The two welded end frames of a cabinet stand are tied together at the rear by one panel, which must stop the stand from swaying sideways. Heights count from the top of the frames' low rails and widths from the stand's middle: the panel lies on the front faces of two 45 mm square posts centred at 664 mm each side, where M8 bolts pass at 82 and 304 mm, and the rear edge of a shelf is fixed to it by M6 bolts at 17 mm, 628 mm each side. On a 10° cross slope the cabinet and stand, 280 kg together, pull sideways with 477 N at up to 876 mm above the floor; knees need the space in front, and 400 panels are made a year.

Swaying would turn the posts relative to the panel, so each post is held at two bolts 222 mm apart. If the two rear posts take all the side load, each pair resists 477 / 2 x 876 = 209 N m, which is 209 / 0.222 = 940 N a bolt. In 1.2 mm sheet an M8 bolt then presses with 940 / (8 x 1.2) = 98 MPa, which DC01 bears.

One laser-cut sheet, 1,360 mm wide and about 315 high, spans both posts. Its long top edge would be free to buckle, so it is bent into a 25 mm flange. The flange turns rearward, within the posts' 45 mm depth, and takes no knee room. It stops 4 mm short of each post. The lower edge is left flat, because the shelf's rear edge lies along it.

Holes are 9 mm for M8 and 6.6 mm for M6, which leaves some play to line up two welded frames. Powder coat protects the mild steel.

The model, in CadQuery:

```python
"""Back panel. Heights (z) count from the floor, with the top of the low rails at 408; the front is toward -y."""

import cadquery as cq

SIDES = (-1, 1)
POST = 45
POST_X, REAR_POST_Y = 664, -25
RAIL_TOP = 408
LEG_BOLT, PANEL_BOLT, PANEL_TOP, PANEL_HALF = 490, 712, 725, 680
PANEL_Y = REAR_POST_Y - POST / 2
SKIN = 1.2  # 18 gauge coated steel; bends have one thickness of radius

POST_BOLTS = [(side * POST_X, z) for side in SIDES for z in (LEG_BOLT, PANEL_BOLT)]
APRON_BOLTS = [(side * 628, RAIL_TOP + 17) for side in SIDES]

top, half = PANEL_TOP - 2 * SKIN, POST_X - POST / 2 - 4
bottom, front = RAIL_TOP + 2, PANEL_Y - SKIN

sheet = (
    cq.Workplane("XZ", origin=(0, PANEL_Y, 0))
    .moveTo(0, (bottom + top) / 2)
    .rect(2 * PANEL_HALF, top - bottom)
    .pushPoints(POST_BOLTS)
    .circle(9 / 2)
    .pushPoints(APRON_BOLTS)
    .circle(6.6 / 2)
    .extrude(SKIN)
)

# The top flange, bent toward the rear
flange = (
    cq.Workplane("YZ")
    .moveTo(front, top - 1)
    .lineTo(front, top)
    .tangentArcPoint((2 * SKIN, 2 * SKIN), relative=True)
    .lineTo(front + 25, PANEL_TOP)
    .lineTo(front + 25, PANEL_TOP - SKIN)
    .lineTo(PANEL_Y + SKIN, PANEL_TOP - SKIN)
    .tangentArcPoint((-SKIN, -SKIN), relative=True)
    .lineTo(PANEL_Y, top - 1)
    .close()
    .extrude(half, both=True)
)

result = sheet.union(flange)
```
